The brush roller of a robot vacuum turns at 1,200 rpm. This part carries its free end, and leaves the machine with the roller whenever the user clears off hair, without tools.

Datum: the roller's axis, and the end of its core; distances run outward from there.

- Shielded ball bearing 683ZZ (3 x 7 x 3 mm), from 3.2 to 6.2 mm.
- The roller's end flange, 25 mm across, reaches out to 2 mm.
- The part stands in a trough: an arch of 20.5 mm radius above the axis, with walls that flare by 1.5° down to the open edge, 13 mm below the axis.
- A rib with an inner radius of 19 mm ends at 5 mm, and a lug of the removable guard begins at 8 mm. They hold the part along the axis. The guard's plate lies across the trough's open edge and keeps the part from dropping out.
- Radial load up to 6 N.
- Hair should not reach the bearing easily.
- 50,000 a year.

The trough itself can locate this part, so it needs no screw: a plate with the trough's own outline, 0.15 mm smaller at the arch and the sides. The flared sides let it drop out with the roller and guide it back in, and it can't turn.

The plate is 2.5 mm thick and fills the space between rib and lug with 0.2 to 0.3 mm of play at each face. Its 20.35 mm radius overlaps the rib by 1.35 mm, so it can't slide toward the roller.

A 12 mm boss makes the seat deep enough for the whole bearing. The seat is 6.92 mm wide, which grips the 7 mm ring. Behind it a shallow 5.5 mm recess keeps the inner ring and shaft from rubbing. The boss ends 0.8 mm from the turning flange, a narrow way in for hair.

At 6 N moulded ABS is ample. The sprue sits on the free back, and the mould's core forms the seat.

The part in CadQuery (millimetres):

```python
"""Bearing cap. Comes out with the roller, once the guard is off.

The roller's axis is x = y = 0, and y points up. z = 0 is the cap's back, 7.8 mm out from the end of the roller's core; z runs inward, toward the roller.
"""

import math
import cadquery as cq

GRIP = 0.08
LEAD_IN = 0.4
ROLLER_Z = 19
TROUGH_R = 20.5
TROUGH_Z = 6


def trough_section(r, low=TROUGH_Z):
    """An arch about the roller, whose walls flare to the floor."""
    drop = ROLLER_Z - low
    flare = r + drop * math.tan(math.radians(1.5))
    return (
        cq.Workplane("XY")
        .moveTo(-r, 0)
        .threePointArc((0, r), (r, 0))
        .lineTo(flare, -drop)
        .lineTo(-flare, -drop)
        .close()
    )


cap = (
    trough_section(TROUGH_R - 0.15)
    .extrude(2.5)
    .faces(">Z")
    .workplane(origin=(0, 0, 0))
    .circle(12 / 2)
    .extrude(2.5)
    .faces(">Z")
    .workplane(origin=(0, 0, 0))
    .cboreHole(5.5, 7 - GRIP, 5 - 1.6, depth=5 - 1)
    .faces(">Z")
    .edges(cq.selectors.RadiusNthSelector(0))
    .chamfer(LEAD_IN)
)

result = cap
```
